- Job: the floor of a 97.5 kg hospital robot; it ties three drive balls, batteries and frame together.
- Datum: robot's centre, front toward −y. Underside 42 above the ground.
- Balls at (0, −270) and (±170, 180), turned 0 and ±120 degrees. Each has a ring from below with a 129.6 spigot and four M5 on radius 78, 45 degrees off the ball's axes, and a housing above with eight M5 at (±19, ±83) and (±83, ±19).
- Skids, M8: (±200, −168), (±275, 45), (±195, 290). One may take the whole 956 N.
- Posts, M8: (±68, −146), (±55, 178).
- Bumper stops, M8: (0, −382), (±171, −185), (±267, 165), (±60, 288).
- Bumper mounts, M6: (±120, −210), (±230, 92), (0, 256).
- Battery box, M5: (±120, −138), (±120, 94).
- Three bumper sensors, two M3 each, beside their mounts: (±134, −220) with (±146, −201), and (−21, 273) with (1, 273).
- Room: inside a bumper 639 wide, from y = −434 to 340.
- Mop water below. 15 a year.

Everything bolts to one flat level, so a flat plate does the job. At 15 a year I laser cut it from 8 mm 6061-T6. The M3 and M5 threads start from holes of 2.5 and 4.2, too small to laser cleanly in 8 mm, so I drill and tap those and countersink the skids' holes. Then I plug the threads and powder coat it against mop water.

The outline is a band round the three balls, with a lobe reaching out to each skid. The lobes reach 295 either side without a full-width plate. Taken as a cantilever 45 long and 64 wide, a lobe under 956 N sees 956 × 45 / 683 = 63 MPa, far below yield. Their hollow corners are blended at a radius of 12.

The three openings are 130, which locates the rings' spigots. The M5 holes for housings and rings are threaded in the plate, so screws come from above and below without nuts. Posts, stops, mounts and box get clearance holes, and the skids' M8 screws are countersunk from the top.

The model, in CadQuery:

```python
"""Base plate. Its underside lies on z = 0, which is 42 above the ground; BASE_Z and FLOOR_Z count from the ground."""

import math
import cadquery as cq

CLEAR = {3: 3.4, 4: 4.5, 5: 5.5, 6: 6.6, 8: 9}
SKIN = 2  # sheet of the battery box's walls
BALLS = [(0, -270, 0), (170, 180, 120), (-170, 180, -120)]  # x, y, turn
FORK_SCREWS = [(x, -83) for x in (-19, 19)]
RING_PILOT = 130
RING_SCREW_R = 78
BASE_Z, BASE_T = 42, 8
FLOOR_Z = BASE_Z + BASE_T
SKIDS = [(200, -168), (275, 45), (195, 290)]
BASE_CORNERS = [(0, -315, 100), (138, -92, 86), (175, 196, 105), (-175, 196, 105), (-138, -92, 86)]
LOBE_R, LOBE_ROOT, LOBE_BLEND = 20, (45, 32), 12  # the base plate's lobes over the skids; their root's distance and radius
POSTS = [(68, -146), (55, 178), (-55, 178), (-68, -146)]
BATTERY = (170, 197, 165)
BOX_Y = -22
BOX_PLAY = (5, 4)
BOX_FOOT_X = 120
BOX_L = BATTERY[1] + BOX_PLAY[0] + 2 * SKIN
BOX_SCREW_OUT = 13
BUMPER_MOUNTS = [(120, -210, -32), (230, 92, 8), (0, 256, 90), (-230, 92, 172), (-120, -210, 212)]  # x, y, way to the hoop
HOOP_IN = 6
STRAP_W = 20
BUMPER_TRAVEL = 4
BUMPER_STOP_D = 20
SIDE_STOPS = (-28.5, -2)
REAR_STOP_X = 60
BUMPER_NOSE_Y, BUMPER_NOSE_R, BUMPER_SENSOR_AT, BUMPER_SENSOR_HOLES = -390, 58, 17, 22
SIDE_R, CORNER_R, LINK = 800, 100, 3
Z = (0, 0, 1)


def polar(r, angle, about=(0, 0)):
    return about[0] + r * math.cos(math.radians(angle)), about[1] + r * math.sin(math.radians(angle))


def circle_of(count, r, first=0):
    return [polar(r, first + k * 360 / count) for k in range(count)]


def corners(width, length, about=(0, 0)):
    return [(about[0] + i * width / 2, about[1] + j * length / 2) for i, j in ((-1, -1), (1, -1), (1, 1), (-1, 1))]


def row(count, pitch):
    return [(k - (count - 1) / 2) * pitch for k in range(count)]


def pair(pitch, y=0):
    return [(x, y) for x in row(2, pitch)]


def tangents(circles):
    """The direction of the outward normal on each straight of a band laid anticlockwise round circles (x, y, r)."""
    return [math.degrees(math.atan2(b[1] - a[1], b[0] - a[0]) - math.acos((a[2] - b[2]) / math.dist(a[:2], b[:2]))) for a, b in zip(circles, circles[1:] + circles[:1])]


def band(circles):
    """A plate with the outline of that band."""
    ways = tangents(circles)
    plate = cq.Workplane("XY")
    for k, (c, come, go) in enumerate(zip(circles, ways[-1:] + ways[:-1], ways)):
        sweep = (go - come) % 360
        start = polar(c[2], come, c)
        plate = plate.lineTo(*start) if k else plate.moveTo(*start)
        plate = plate.threePointArc(polar(c[2], come + sweep / 2, c), polar(c[2], come + sweep, c))
    return plate.close().extrude(BASE_T)


def both_sides(half):
    return half + [(-p[0], *p[1:]) for p in half[::-1]]


def bumper_plan(out):
    """The right half of the bumper's plan from nose to tail, moved outward by out. A third number is the radius of the arc to that point."""
    p, heading, points = (0, BUMPER_NOSE_Y - out), 0, [(0, BUMPER_NOSE_Y - out)]
    for straight, r, turn in ((0, BUMPER_NOSE_R, 45), (0, SIDE_R, 45), (LINK, CORNER_R, 90)):
        p = polar(straight, heading, p)
        centre, heading = polar(r + out, heading + 90, p), heading + turn
        points += [p, (*polar(r + out, heading - 90, centre), r + out)]
        p = points[-1][:2]
    return points + [(0, p[1])]


def bumper_stops():
    """Places for the bumper stops, which the inner edge of the bumper's hoop meets at the end of its travel."""
    out = HOOP_IN - BUMPER_TRAVEL - BUMPER_STOP_D / 2
    nose, *_, (x, y, r), _, _, rear = bumper_plan(out)
    return [nose] + both_sides([polar(r, angle, (x - r, y)) for angle in SIDE_STOPS] + [(REAR_STOP_X, rear[1])])


def placed(frame, spots):
    return [(frame * cq.Location((x, y, 0))).toTuple()[0][:2] for x, y in spots]


UNITS = [cq.Location((x, y, 0), Z, turn) for x, y, turn in BALLS]
QUARTERS = [cq.Location((0, 0, 0), Z, 90 * k) for k in range(4)]
FLANGE_HOLES = [p for q in QUARTERS for p in placed(q, FORK_SCREWS)]
RING_SCREWS = circle_of(4, RING_SCREW_R, 45)
STRAPS = [cq.Location((x, y, 0), Z, way) for x, y, way in BUMPER_MOUNTS]
BUMPER_SENSORS = [STRAPS[k] * cq.Location((BUMPER_SENSOR_AT, side * STRAP_W / 2, FLOOR_Z), Z, side * 90) for k, side in ((0, 1), (2, 1), (4, -1))]
BOX_SCREWS = corners(2 * BOX_FOOT_X, BOX_L + 2 * BOX_SCREW_OUT, (0, BOX_Y))

shape = band(BASE_CORNERS)
for x, y in both_sides(SKIDS):
    root = polar(-LOBE_ROOT[0], math.degrees(math.atan2(y, x)), (x, y))
    shape = shape.union(band([(x, y, LOBE_R), (*root, LOBE_ROOT[1])]))

# out and back in again, which rounds the hollow corners beside the lobes
part = (
    shape.faces("<Z").wires().toPending()
    .offset2D(LOBE_BLEND)
    .offset2D(-LOBE_BLEND)
    .extrude(BASE_T, combine=False)
)

result = (
    part.faces(">Z").workplane(origin=(0, 0, 0))
    # countersunk screws to ISO 10642
    .pushPoints(both_sides(SKIDS)).cskHole(CLEAR[8], 2 * 1.12 * 8, 90)
    .pushPoints([b[:2] for b in BALLS]).hole(RING_PILOT)
    .pushPoints([p for unit in UNITS for p in placed(unit, FLANGE_HOLES + RING_SCREWS)]).hole(5)
    .pushPoints(BOX_SCREWS).hole(CLEAR[6])
    .pushPoints(POSTS + bumper_stops()).hole(CLEAR[8])
    .pushPoints([m[:2] for m in BUMPER_MOUNTS]).hole(CLEAR[6])
    .pushPoints([p for s in BUMPER_SENSORS for p in placed(s, pair(BUMPER_SENSOR_HOLES))]).hole(3)
)
```
